This plate joins the units of a bench gauge. Datum: front left corner; x right, y rear, in mm.

- Levelling feet, M8: x 25 and 675, y 25 and 475.
- Frame, at y 280: M8 screws from below into posts at x 320 and 680; M8 screws from above at x 410 and 590.
- Lift: M6 from above at x 58 and 87, y 29 and 87; 6 mm dowels at (72.5, 40) and (72.5, 76).
- Fixture: M6 from above at x 211 and 389, y 40 and 120; 6 mm dowels at (235, 50) and (365, 110).
- Box: M4 from below at x 514 and 686, y 55 and 135; also (548, 39) and (652, 39).
- Earth screw: M5 at (178, 112).
- M6 screws enter 10.5 deep, dowels 10.
- The units weigh 17 kg; sag at most 0.5.
- Bench space: 850 x 600. Five a year.

The feet and units fill an area of about 700 x 500 mm, so the plate takes that size. Sag and thread depth set the thickness. At 12 mm the M6 screws find their full 10.5 mm of thread. With 170 N in the middle of the 650 mm span, the plate sags 170 x 650³ / (48 x 69,000 x 72,000) = 0.2 mm; its own weight brings that to about 0.3 mm.

Aluminium 6061 keeps it at 11.3 kg, and anodising protects it from handling and oil. For five plates, the outline is trimmed on the router and all holes are drilled through a template. Every hole goes right through, so none needs a depth setting.

Dowel holes are reamed to 5.98 mm and grip their 6 mm pins; the units slip over them. Posts and box are screwed from below, so those holes are plain: 9 mm for M8 and 4.8 mm for M4. The earth screw has its own M5 thread, where a toothed washer bites through the anodising.

The part in build123d (millimetres):

```python
"""Base plate."""

from math import radians, tan
from build123d import *

UP = (0, 0, 1)
CLEAR = {2.5: 2.9, 3: 3.4, 4: 4.5, 5: 5.5, 6: 6.6, 8: 9}
BASE_L = 700
BASE_W = 500
BASE_T = 12
BASE_CORNER = 0.5  # breaks the four upright edges
FOOT_INSET = 25
FEET = [(x, y) for x in (FOOT_INSET, BASE_L - FOOT_INSET) for y in (FOOT_INSET, BASE_W - FOOT_INSET)]
EARTH = (178, 112)
DOWEL_TIGHT = 0.02
PROFILE = 40
FRAME_X = 500
FRAME_Y = 280
FRAME_W = 400
POST_X = (FRAME_X - (FRAME_W - PROFILE) / 2, FRAME_X + (FRAME_W - PROFILE) / 2)
BOTTOM_RAIL_SCREWS = (-90, 90)
LIFT_X = 120
AXIS_Y = 58
LIFT_FOOT_SCREWS = [(x, y) for x in (-62, -33) for y in (-29, 29)]
LIFT_DOWELS = [(-47.5, -18), (-47.5, 18)]
FIXTURE_X = 300
FIXTURE_Y = 80
SUB_SCREWS = [(x, y) for x in (-89, 89) for y in (-40, 40)]
SUB_DOWELS = [(-65, -30), (65, 30)]
BOX_X = 600
BOX_Y = 35
BOX_L = 180
WALL = 8
SIDE_SCREWS_Y = (20, 100)
SILL_SCREWS_X = (-52, 52)
FLOOR_HOLE = 4.8


def facing(point, way, across=None):
    """A place at the point, with its z along way and its x along across."""
    return Plane(origin=point, z_dir=way, x_dir=across).location


def block(x, y, z, mode=Mode.ADD):
    with Locations((x[0], y[0], z[0])):
        Box(x[1] - x[0], y[1] - y[0], z[1] - z[0], align=Align.MIN, mode=mode)


def half_section(profile):
    return Face(Wire.make_polygon([(r, 0, z) for r, z in profile]))


def sunk(steps, face, points):
    """Cuts a round hole of (diameter, depth) steps into the face that looks along `face`."""
    cutter = Solid.revolve(half_section([(0, 0), *[(d / 2, -depth) for d, depth in steps], (0, -steps[-1][1])][:None if steps[-1][0] else -1]), 360, Axis.Z)
    add([cutter.moved(facing(p, face)) for p in points], mode=Mode.SUBTRACT)


def drill_point(d):
    return d / 2 / tan(radians(59))


def drilled(d, depth, face, points, blind=False):
    sunk([(d, 0), (d, depth), *([(0, depth + drill_point(d))] if blind else [])], face, points)


def press_holes(d, depth, face, points, blind=False):
    """Reamed under size, so that they grip bought m6 pins of this diameter."""
    drilled(d - DOWEL_TIGHT, depth, face, points, blind)


def on_z(places, z):
    return [(x, y, z) for x, y in places]


def shifted(places, du, dv):
    return [(u + du, v + dv) for u, v in places]


BOX_FLOOR_SCREWS = [(s * (BOX_L - WALL) / 2, y) for s in (-1, 1) for y in SIDE_SCREWS_Y] + [(x, WALL / 2) for x in SILL_SCREWS_X]

with BuildPart() as plate:
    block((0, BASE_L), (0, BASE_W), (-BASE_T, 0))
    fillet(plate.edges().filter_by(Axis.Z), BASE_CORNER)
    drilled(8, BASE_T, UP, on_z(FEET + [(FRAME_X + x, FRAME_Y) for x in BOTTOM_RAIL_SCREWS], 0))
    drilled(CLEAR[8], BASE_T, UP, [(x, FRAME_Y, 0) for x in POST_X])
    drilled(6, BASE_T, UP, on_z(shifted(LIFT_FOOT_SCREWS, LIFT_X, AXIS_Y) + shifted(SUB_SCREWS, FIXTURE_X, FIXTURE_Y), 0))
    press_holes(6, BASE_T, UP, on_z(shifted(LIFT_DOWELS, LIFT_X, AXIS_Y) + shifted(SUB_DOWELS, FIXTURE_X, FIXTURE_Y), 0))
    drilled(FLOOR_HOLE, BASE_T, UP, on_z(shifted(BOX_FLOOR_SCREWS, BOX_X, BOX_Y), 0))
    drilled(5, BASE_T, UP, on_z([EARTH], 0))

result = plate.part
```
